The front wishbones of our research vehicle pivot between two upright steel plates, each 5 mm thick. I need the piece that holds the feet of those plates apart, one on each side of the vehicle.

Heights are from the ground, and widths from the vehicle's centreline. The plates' facing sides must stand 140 mm apart. Behind the rear plate a 30 mm square tube with 2 mm walls runs back to the main frame, its axis 85 mm out and 206 mm up, and your piece should pass its load straight into it. Keep clear of the cut-out in the plates, which reaches 60 mm out, and of the wishbone pivots, 25 mm in diameter, 140 mm out and 150 mm up.

Hard braking puts up to 1 kN along each piece. The whole frame is welded and then powder coated in an oven. It runs outdoors. We need 20 a year.

The spacer has to set 140 mm and carry a push into the tube behind the plate. If its walls didn't line up with that tube's, the 5 mm plate between them would have to bend. So it is the same 30 × 30 × 2 section in S235, sawn square to 140 mm and welded at both ends.

Strength doesn't decide the wall: 1 kN over about 217 mm² is 5 MPa. At 85 mm out the tube covers 70 to 100 mm, which leaves 10 mm to the cut-out and more than 25 mm to the pivots.

The plates close both ends, so air shut inside would expand during welding and in the oven. A 4 mm hole in the middle of one wall lets it out. If that wall is welded in facing down, water drains there too.

The model, in CadQuery:

```python
"""Nose spacer."""

import cadquery as cq

TUBE_WALL, TUBE_R, VENT = 2, 3, 4
BAY_TUBE = 30
PIVOT_SPAN = 140


def box_tube(width, height, length, vent=False):
    """Hollow section along x from 0, with a vent hole where welding shuts both ends."""
    bore = (
        cq.Workplane("YZ")
        .rect(width - 2 * TUBE_WALL, height - 2 * TUBE_WALL)
        .extrude(length)
        .edges("|X")
        .fillet(TUBE_R - TUBE_WALL)
    )
    tube = (
        cq.Workplane("YZ")
        .rect(width, height)
        .extrude(length)
        .edges("|X")
        .fillet(TUBE_R)
        .cut(bore)
    )
    if vent:
        tube = tube.faces(">Z").workplane(centerOption="CenterOfMass").hole(VENT, TUBE_WALL)
    return tube


result = box_tube(BAY_TUBE, BAY_TUBE, PIVOT_SPAN, vent=True)
```
